We need a tube that leads the wires through the middle of a robot joint and carries the output's encoder ring. It turns with the output, up to 175° either way; the motor shaft round it turns 101 times as fast.

Heights run rearward from the output seam.
- Output flange: 19 mm bore from −13.5 to −7.5, with a 17 mm lip in front as a stop.
- Felt wiper on 19 mm, at −7.5 to −5.5.
- Motor shaft: 20 mm bore from −6 to 98.5; no contact allowed.
- Encoder ring: 17 mm bore, from 99 to 103, against a shoulder.
- Ball bearing 17 x 23 x 4, from 103 to 107.

Seven loose wires, a bundle about 5 mm thick, pass through and twist. The load is only bearing drag. Gear grease is near. Quantity: 300 a year.

The wires want the widest smooth hole that the 17 mm bearing seat allows. A 15 mm bore leaves 1 mm of wall under that seat and 2 mm elsewhere, which is enough for bearing drag.

I turn it from 304 stainless tube. It needs no plating, which would change the press seats. The front is 19.03 mm, a 0.03 press in the flange, and it stops on the lip. The same diameter runs on to 99 mm, so there is one long cut, with 0.48 mm of air to the motor shaft all round. There it steps down to 17.01 mm: the shoulder sets the encoder ring's height, and the light 0.01 press lets ring and bearing go on without force that would harm them. The tube ends flush with the bearing at 107. Both ends of the bore are chamfered, 1 mm in front and 0.5 behind, because the wires rub there as they twist.

The part in CadQuery (millimetres):

```python
"""Large cable tube."""

import cadquery as cq

LEAD_IN = 0.5  # chamfer at seats and spigots
LIGHT_PRESS = 0.01
PRESS = 0.03
spigot_l = 15
carrier_z = (74, 84)
post_h = 18
tube, tube_bore, tube_seat = 19, 15, 17
READER_T = 1
TUBE_BEARING_W = 4

# Heights in the stack behind the motor.
reader = carrier_z[1] + post_h
shoulder = reader - 3
plate = reader + READER_T


def cable_tube():
    """The front end is pressed into the output flange up to the flange's lip. The rear step carries the output encoder ring and a ball bearing."""
    start, end, seat = 1.5 - spigot_l, plate + TUBE_BEARING_W, tube_seat + LIGHT_PRESS
    body = (
        cq.Workplane("XY", origin=(0, 0, start))
        .circle((tube + PRESS) / 2)
        .extrude(shoulder - start)
        .faces("<Z").edges().chamfer(0.3)
        .faces(">Z").edges().chamfer(0.2)
    )
    rear_step = (
        cq.Workplane("XY", origin=(0, 0, shoulder))
        .circle(seat / 2)
        .extrude(end - shoulder)
        .faces(">Z").edges().chamfer(0.2)
    )
    bore = (
        cq.Workplane("XY", origin=(0, 0, start))
        .circle(tube_bore / 2)
        .extrude(end - start)
    )
    return (
        body.union(rear_step)
        .cut(bore)
        .faces("<Z").edges(cq.selectors.RadiusNthSelector(0)).chamfer(1)
        .faces(">Z").edges(cq.selectors.RadiusNthSelector(0)).chamfer(LEAD_IN)
    )


result = cable_tube()
```
